This part swings between the end housings of a tilting rotary table for mills, 932 mm apart, and carries the rotary axis and its drive, a 227 kg workpiece, and cutting torques of 600 N m about the rotary and 1,200 N m about the tilt axis. From the axes' crossing, the tilt spindles' 160 mm noses, with six M12 threads on a 125 mm circle, in three pairs 120° apart, 30° within a pair, with one pair at the top, end 457 mm to either side; below lie the platter's seal ring at 59 mm, a 180 mm bearing down to 118 mm, a 231 mm worm wheel and a 300 mm brake from 202 mm; a level 70 mm worm carrier lies 135 mm aside and 147 mm down, a 130 mm square servo 336 mm aside and 159 mm down, wired through one tilt spindle. A 700 mm turning circle must fit above; everything swings within 326 mm in flood coolant; 50 a year.

A buried worm drive under a 700 mm turning circle asks for a deep body with two upright cheeks. At 50 a year I cast it in grey iron from foam, which needs no draft in the deep bays.

The cheeks stand 806 mm apart. They are 58 mm thick, so the nose screws' heads bear 24 mm below the inner faces. Gussets of 28 mm brace them at front and rear, but stop 74 mm from the middle, because the outermost screw seats reach 70 mm.

The body is 334 mm from front to rear and its keel lies 266 mm under the tilt axis. Its lower corners then swing at 314 mm, inside the 326.

The gear chamber is 252 mm wide and clears the wheel by 10 mm all round. On either side a bay, open to the rear, saves iron; one takes the servo. A sloping way, 54 mm wide inside the cheek, leads the cables down to it.

CAD program (CadQuery, mm):

```python
"""Cradle. The origin lies 393.7 under the crossing of the axes; x runs along the tilt axis toward the end with the cables, -y is the front, z is up."""

from math import acos, atan2, cos, degrees, hypot, pi, radians, sin, sqrt, tan
import cadquery as cq

AXIS_Z = 393.7
HALF_W = 167  # half the width of base, housings and cradle, and the radius of the housings' tops
TIGHT = 0.03
WIDE_SLIP = 0.08  # clearance of the large pilots that an O-ring seals
PIN_FIT = 0.02  # how far a dowel's seat is reamed under its size
BREAK, LEAD_IN = 0.5, 1.5  # chamfers on cut edges, and where a seal or bearing enters
CORE_R = 8  # fillet in the cored rooms
DRILL_POINT = 118
CRADLE_X, CHEEK_X, CHEEK_R = 461, 403, 163
DECK_Z, KEEL_Z = 335, 128
CORNER_X, CORNER_SLOPE = 44, 1.5  # the lower corners' chamfer
GUSSET, GUSSET_Y, GUSSET_R, WELL_R, EDGE_R = 28, 74, 36, 8, 2
LIFT_X = 180
LIFT_Y = 127
FILL_AT = (131, 133)
SIGHT_X, SIGHT_Z, SIGHT_SCREWS = 67, 232, 33
CONDUIT_Z, CONDUIT_D, CONDUIT_FLARE = 402, 30, 36  # cable way at 45 degrees from the drive spindle's bore to the motor bay
FUNNEL_W, FUNNEL_WALL, FUNNEL_FROM = 54, 9, 345  # the cable way is widened inside cheek and deck
BAY_X, BAY_TOP, BAY_FLOOR, BAY_WALL = 442, 316, 144, 14
GEAR_BLOCK_X, CORE_WINDOW = (-95, 195), (-400, -200, 175, 295)
SIGHT_SUNK, SIGHT_RECESS = 10, 40
DRAIN_AT, DRAIN_Z = (108, 132), 206  # the keel's plug empties the worm's bore and, by a cross drilling, the gear chamber's floor
STOP_R = 124
STOP_PIN = (20, 50)
STOP_SUNK = 28
PILOT_D = 82.55
NOSE_Z = 340  # the platter's underside
SKIRT_SCREW_R = 140
SKIRT_PILOT = (234, 4)
NOSE_D, NOSE_PILOT, NOSE_CIRCLE, NOSE_PAIR = 160, 4, 125, 15
NOSE_GRIP = 30
SEAT_D, SEAT_RIM = 20, 2.5  # the screws' seats in the cheeks are drilled, and a ring fills the drill's cone under each head
MAIN_BEARING, MAIN_U = (130, 180, 32), 32  # taper roller 32926
NOSE_SEAL = (160, 190, 15)
FRONT_U = 5
CHAMBER_U = 72
WHEEL_U = 91
ANVIL_U = 148
CHAMBER_D = 252
CYLINDER_D = 300
CYLINDER_CIRCLE = 280
PORT_U, PORT_OFFSET = 174, 55  # air port into the gallery round the brake cylinder
PORT_RECESS = [(CYLINDER_D / 2 + r, PORT_U + u) for r, u in ((0, -5), (1, -2.5), (1, 2.5), (0, 5))]  # keeps the ports' edges off the passing O-ring
GREASE_THREAD, GREASE_RING_T = (8, 1), 0.3  # the platter's main bearing lies over the oil; this ring under its cup keeps the grease in
MAIN_END = MAIN_U + MAIN_BEARING[2]
CENTRES = 135
CARRIER_D = 70
ECCENTRIC = 2
CARRIER_CIRCLE = 86
SUMP_WALL = 22
BELT_PITCH = 5
BELT_LENGTH = 650
BIG_TEETH = 72
SMALL_TEETH = 24
BIG_D, SMALL_D = (BELT_PITCH * n / pi for n in (BIG_TEETH, SMALL_TEETH))
BELT_STRAIGHT = BELT_LENGTH - pi * (BIG_D + SMALL_D) / 2
BELT_CENTRES = (BELT_STRAIGHT + sqrt(BELT_STRAIGHT**2 - 2 * (BIG_D - SMALL_D) ** 2)) / 4
MOTOR_RISE = -14  # over the worm
PLATE_SLOTS = (154, 56)
MOTOR_WINDOW = (138, 134)
VALVE_HOLES = 20
DOG_U = 125
PILLAR_THREAD = 8
COVER_PITCH = 117.3
COVER_ROWS = (136, 323)
COVER_SIDE_SCREWS, REAR_SIDE_SCREWS = ((446, 271), (430, 179)), ((453, 271), (437, 179))
PITCH = {3: 0.5, 4: 0.7, 5: 0.8, 6: 1, 8: 1.25, 10: 1.5, 12: 1.75, 16: 2, 24: 3}
CLEAR = {3: 3.4, 4: 4.5, 5: 5.5, 6: 6.6, 8: 9, 10: 11, 12: 13.5, 16: 17.5}
G18, G14, G12 = (9.73, 0.907), (13.16, 1.337), (20.96, 1.814)  # pipe threads: diameter, pitch
UP, DOWN, FRONT, REAR, RIGHT, LEFT = (0, 0, 1), (0, 0, -1), (0, -1, 0), (0, 1, 0), (1, 0, 0), (-1, 0, 0)
FLIP = cq.Location((0, 0, 0), (1, 0, 0), 180)


def pos(x, y, z=0):
    return cq.Location((x, y, z))


def spot(x, y, z, out, across=None):
    return cq.Location(cq.Plane((x, y, z), across or (REAR if out[0] else RIGHT), out))


def front(x, z):
    return spot(x, -HALF_W, z, FRONT)


def rear(x, z):
    return spot(x, HALF_W, z, REAR, LEFT)


def polar(r, angle):
    return r * cos(radians(angle)), r * sin(radians(angle))


def circle(d, count, z=0, start=0):
    return [pos(*polar(d / 2, start + 360 * k / count), z) for k in range(count)]


def raised(places, by):
    return [p * pos(0, 0, by) for p in places]


def within(frames, places):
    return [f * p for f in frames for p in places]


TILT = spot(CRADLE_X, 0, AXIS_Z, RIGHT, DOWN)
ROTARY = spot(0, 0, NOSE_Z, DOWN, RIGHT)
SUPPORT = spot(-CRADLE_X, 0, AXIS_Z, LEFT, DOWN)
WORM_AT = (CENTRES, NOSE_Z - WHEEL_U)
CARRIER = spot(WORM_AT[0], 0, WORM_AT[1], FRONT, LEFT)
MOTOR_AT = (WORM_AT[0] + sqrt(BELT_CENTRES**2 - MOTOR_RISE**2), WORM_AT[1] + MOTOR_RISE)
MOTOR = front(*MOTOR_AT)
VALVE = front(-110, 240)
NOSE_HOLES = [p for side in (-1, 1) for p in circle(NOSE_CIRCLE, 3, 0, 180 + side * NOSE_PAIR)]
CYLINDER_HOLES = circle(CYLINDER_CIRCLE, 8, 0, 22.5)
CARRIER_MOUTH = CARRIER * pos(0, ECCENTRIC, HALF_W)
CARRIER_HOLES = within([CARRIER_MOUTH], circle(CARRIER_CIRCLE, 4, 0, 45))
PLATE_HOLES = [pos(i * PLATE_SLOTS[0] / 2, j * PLATE_SLOTS[1] / 2) for i, j in ((-1, 0), (1, -1), (1, 1))]  # the first lies between the belt's spans
VALVE_SCREWS = [pos(VALVE_HOLES / 2 + side * VALVE_HOLES / 2, side * 7) for side in (-1, 1)]
SKIRT_HOLES = circle(2 * SKIRT_SCREW_R, 6, 0, 30)
EYE_HOLES = [pos(side * LIFT_X, -side * LIFT_Y, DECK_Z) for side in (1, -1)]
DECK_PLUGS = [pos(side * LIFT_X, side * LIFT_Y, DECK_Z) for side in (1, -1)]
ROTARY_OIL_PLUGS = [pos(*FILL_AT, DECK_Z), spot(*DRAIN_AT, KEEL_Z, DOWN), rear(DRAIN_AT[0], DRAIN_Z)]  # filler, drain, end of the cross drilling
GREASE_PORT = front(-45, NOSE_Z - MAIN_U + 2)  # into the room over the platter's main bearing
STOP_SEAT = TILT * pos(-STOP_R, 0)
BRAKE_PORT = front(PORT_OFFSET, NOSE_Z - PORT_U)
SENSOR_HOLE, SIGHT_HOLE = front(0, NOSE_Z - DOG_U), rear(SIGHT_X, SIGHT_Z)
CHEEK_REACH = CRADLE_X - CHEEK_X + WELL_R
CHEEK_HOLES = [station * p * pos(0, 0, -CHEEK_REACH) * FLIP for station in (TILT, SUPPORT) for p in NOSE_HOLES]
CHEEK_SEATS = raised(CHEEK_HOLES, NOSE_PILOT + NOSE_GRIP - CHEEK_REACH)
BAY_PASS = front(228, 174)
CLAMP_PILLAR = spot(258, BAY_WALL - HALF_W, 254, REAR, LEFT)  # holds the lines at the tilt joint
TIE_PILLARS = [spot(x, BAY_WALL - HALF_W, z, REAR, UP) for x, z in ((250, 174), (228, 222))]
CLIP_HOLES = [front(x, z) for x, z in ((165, 192), (92, 196), (10, 250), (165, 156))]
TIE_MOUNT = front(-50, 205)
CRADLE_EARTH = spot(420, BAY_WALL - HALF_W, 292, REAR)
BREATHER = front(-50, 258)  # of the gear chamber, under the belt cover


def cover_holes(face, sides):
    rows = [face(k * COVER_PITCH, z) for z in COVER_ROWS[::-1] for k in range(-3, 4)]
    return rows + [face(side * x, z) for side in (-1, 1) for x, z in sides]


COVER_HOLES = cover_holes(front, COVER_SIDE_SCREWS)
REAR_HOLES = cover_holes(rear, REAR_SIDE_SCREWS) + [rear(SIGHT_X + side * SIGHT_SCREWS, SIGHT_Z) for side in (-1, 1)]


def turned(*points):
    """A profile of (radius, z), revolved about z."""
    return cq.Workplane("XZ").polyline(points).close().revolve(360, (0, 0, 0), (0, 1, 0))


def along_y(points, y0, y1):
    """A polygon in (x, z), from y0 to y1."""
    return cq.Workplane("XZ", origin=(0, y0, 0)).polyline(points).close().extrude(y0 - y1)


def corners(u0, u1, v0, v1):
    return [(u0, v0), (u1, v0), (u1, v1), (u0, v1)]


def placed(tool, places):
    return cq.Workplane().newObject([tool.val().moved(p) for p in places])


def boss(places, d, height):
    return placed(cq.Workplane().circle(d / 2).extrude(height), places)


def drill(places, d, depth):
    return placed(cq.Workplane().circle(d / 2).extrude(-depth), places)


def tap(places, size, depth, pitch=None):
    """A blind thread; the core hole goes two pitches further and ends in the drill's point."""
    pitch = pitch or PITCH[size]
    core, floor = round(size - pitch, 1) / 2, -depth - 2 * pitch
    hole = turned(
        (0, 0),
        (size / 2, 0),
        (size / 2, -depth),
        (core, -depth - pitch / 2),
        (core, floor),
        (0, floor - core / tan(radians(DRILL_POINT / 2))),
    )
    return placed(hole, places)


def tub(half, top, bottom, corner):
    """The cradle's side outline in (x, z): square above, chamfered below."""
    knee = bottom + corner * CORNER_SLOPE
    return [(half, top), (-half, top), (-half, knee), (corner - half, bottom), (half - corner, bottom), (half, knee)]


def spindle_bores():
    """Seats of nose seal and main bearing, gear chamber, and seat of the brake cylinder."""
    nose, tail = NOSE_Z - DECK_Z - SKIRT_PILOT[1], NOSE_Z - KEEL_Z
    seal, seal_end = NOSE_SEAL[1] / 2, FRONT_U + 1 + NOSE_SEAL[2]
    cup, shoulder = (MAIN_BEARING[1] - TIGHT) / 2, 168 / 2
    chamber, cylinder = CHAMBER_D / 2, CYLINDER_D / 2
    bores = turned(
        (0, nose),
        (seal + LEAD_IN, nose),
        (seal, nose + LEAD_IN),
        (seal, seal_end),
        (cup + LEAD_IN, seal_end),
        (cup, seal_end + LEAD_IN),
        (cup, MAIN_END + GREASE_RING_T),
        (shoulder, MAIN_END + GREASE_RING_T),
        (shoulder, CHAMBER_U),
        (chamber, CHAMBER_U),
        (chamber, ANVIL_U - LEAD_IN),
        (chamber + LEAD_IN, ANVIL_U),
        (cylinder, ANVIL_U),
        *PORT_RECESS,
        (cylinder, tail - LEAD_IN),
        (cylinder + LEAD_IN, tail),
        (0, tail),
    )
    return placed(bores, [ROTARY])


def worm_bore():
    """The carrier's seat; the drain opens into its blind end."""
    r, floor = CARRIER_D / 2, SUMP_WALL - 2 * HALF_W
    return placed(turned((0, 0), (r + LEAD_IN, 0), (r, -LEAD_IN), (r, floor), (0, floor)), [CARRIER_MOUTH])


def air_port(place, depth=32):
    """G1/8 port, drilled on into the brake cylinder's seat or the gear chamber."""
    return tap([place], G18[0], 9, G18[1]).add(drill([place], 4, depth))


def oil_port(place, depth):
    """G1/4 port."""
    return drill([place], G14[0], 15).add(drill([place], 11.8, depth))


def cheek_outline():
    """Round over the axis, widening to the deck; in (y, z)."""
    drop = AXIS_Z - DECK_Z
    y, z = polar(CHEEK_R, degrees(acos(CHEEK_R / hypot(HALF_W, drop)) - atan2(drop, HALF_W)))
    return (
        cq.Workplane("YZ", origin=(-CRADLE_X, 0, 0))
        .moveTo(y, AXIS_Z + z)
        .threePointArc((0, AXIS_Z + CHEEK_R), (-y, AXIS_Z + z))
        .lineTo(-HALF_W, DECK_Z)
        .lineTo(-HALF_W, KEEL_Z)
        .lineTo(HALF_W, KEEL_Z)
        .lineTo(HALF_W, DECK_Z)
        .close()
    )


def cradle_casting():
    top = AXIS_Z + 2 * CHEEK_R
    conduit = spot(CRADLE_X, 0, CONDUIT_Z, (1, 0, 1), (1, 0, -1))

    # motor bay and its empty twin, open to the rear
    bays = along_y(tub(BAY_X, BAY_TOP, BAY_FLOOR, 38), BAY_WALL - HALF_W, HALF_W).edges("|Y").fillet(10)
    bays = (
        bays.faces("<Y").edges().fillet(5)
        .cut(along_y(corners(*GEAR_BLOCK_X, KEEL_Z, DECK_Z), -HALF_W, HALF_W))
        .cut(boss([pos(0, 0, KEEL_Z)], CYLINDER_D + 2 * BAY_WALL, DECK_Z - KEEL_Z))
        .cut(drill(EYE_HOLES + DECK_PLUGS, 36, 38))
    )

    cradle = cheek_outline().extrude(2 * CRADLE_X)
    cradle = cradle.intersect(along_y(tub(CRADLE_X, top, KEEL_Z, CORNER_X), -HALF_W, HALF_W))

    # the well between the cheeks: gussets at front and rear, a small fillet between them
    well = [(CHEEK_X - GUSSET, DECK_Z), (CHEEK_X, DECK_Z + GUSSET), (CHEEK_X, top)]
    well += [(-x, z) for x, z in well[::-1]]
    cradle = cradle.cut(along_y(well, -HALF_W, HALF_W).edges("|Y").fillet(GUSSET_R))
    cradle = cradle.edges("%CIRCLE").filter(lambda e: e.Center().z > AXIS_Z + CHEEK_R / 2).fillet(EDGE_R)
    cradle = cradle.cut(along_y(corners(-CHEEK_X, CHEEK_X, DECK_Z, top), -GUSSET_Y, GUSSET_Y).edges("|Y").fillet(WELL_R))

    # swelling over the cable way
    cradle = cradle.union(boss(raised([conduit], -118), CONDUIT_D + 14, 62))
    cradle = cradle.union(boss([pos(0, 0, DECK_Z)], SKIRT_PILOT[0] - WIDE_SLIP, SKIRT_PILOT[1]))  # centres the skirt ring
    cradle = cradle.cut(bays)
    cable_way = [
        cq.Workplane().slot2D(flare + CONDUIT_D, CONDUIT_D).val().moved(conduit * pos(flare / 2, 0, along))
        for along, flare in ((10, 1), (-150, CONDUIT_FLARE))  # it widens downward, so that the lines lie free in it
    ]
    cradle = cradle.cut(cq.Workplane(obj=cq.Solid.makeLoft(cable_way)))
    cradle = cradle.cut(drill([TILT], PILOT_D, CRADLE_X - BAY_X + CORE_R + 1))

    # the funnel under the spindle's bore
    x, z, low, high = CHEEK_X + FUNNEL_WALL, DECK_Z - FUNNEL_WALL, BAY_TOP - 3 * CORE_R, AXIS_Z + FUNNEL_W / 2
    funnel = [(FUNNEL_FROM, low), (BAY_X - 1, low), (BAY_X - 1, high), (x, high), (x, z), (FUNNEL_FROM, z)]
    cradle = cradle.cut(along_y(funnel, -FUNNEL_W / 2, FUNNEL_W / 2).edges().fillet(CORE_R))

    motor_window = cq.Workplane().rect(*MOTOR_WINDOW).extrude(-BAY_WALL - 5).edges("|Z").fillet(10)
    cradle = cradle.cut(placed(motor_window, [MOTOR]))
    return cradle.cut(along_y(corners(*CORE_WINDOW), -HALF_W, BAY_WALL - HALF_W).edges("|Y").fillet(25))


def seat_cone(d):
    """Radius and height of the drill's cone at this diameter, under a nose screw's head."""
    return d / 2, -SEAT_RIM - (SEAT_D - d) / 2 / tan(radians(DRILL_POINT / 2))


seat = turned((0, CHEEK_REACH), (SEAT_D / 2, CHEEK_REACH), seat_cone(SEAT_D), seat_cone(0))

cradle = cradle_casting()
rims = [
    e
    for side in cradle.faces("<Y or >Y").vals()
    for e in side.outerWire().Edges()
    if e.Center().z < KEEL_Z + CORNER_X
]
cradle = cradle.newObject(rims).chamfer(BREAK)  # keel and lower corners

cradle = (
    cradle.cut(drill([TILT, SUPPORT], NOSE_D, NOSE_PILOT))
    .cut(drill(CHEEK_HOLES, CLEAR[12], CHEEK_REACH))
    .cut(placed(seat, CHEEK_SEATS))
    .cut(drill([STOP_SEAT], STOP_PIN[0] - PIN_FIT, STOP_SUNK + 1))
    .cut(spindle_bores())
    .cut(tap(within([ROTARY * pos(0, 0, ANVIL_U)], CYLINDER_HOLES), 8, 13))
    .cut(tap([GREASE_PORT], GREASE_THREAD[0], 8, GREASE_THREAD[1]))
    .cut(drill([GREASE_PORT], 7, 94))
    .cut(worm_bore())
    .cut(tap(CARRIER_HOLES, 6, 12))
    .cut(drill([BAY_PASS], 28, BAY_WALL + 1))
    .cut(drill([CLAMP_PILLAR, *TIE_PILLARS], PILLAR_THREAD, BAY_WALL + 1))
    .cut(drill(within([MOTOR], PLATE_HOLES), 6, BAY_WALL + 1))
    .cut(drill([CRADLE_EARTH], 5, BAY_WALL + 1))
    .cut(tap(within([VALVE], VALVE_SCREWS), 3, 8))
    .cut(air_port(BRAKE_PORT))
    .cut(air_port(BREATHER, 55))
    .cut(oil_port(ROTARY_OIL_PLUGS[0], 62))
    .cut(oil_port(ROTARY_OIL_PLUGS[1], 110))
    .cut(oil_port(ROTARY_OIL_PLUGS[2], 125))
    .cut(drill([SENSOR_HOLE], 12, 45))  # M12x1 for the home switch
    .cut(drill([SIGHT_HOLE], SIGHT_RECESS, SIGHT_SUNK))
    .cut(drill([SIGHT_HOLE], G12[0], 25))
    .cut(drill([SIGHT_HOLE], 19, 72))
    .cut(tap(EYE_HOLES + DECK_PLUGS, 12, 24))
    .cut(tap(raised(SKIRT_HOLES, DECK_Z), 6, 13))
    .cut(tap([*COVER_HOLES, *REAR_HOLES, *CLIP_HOLES, TIE_MOUNT], 5, 10.5))
)

result = cradle
```
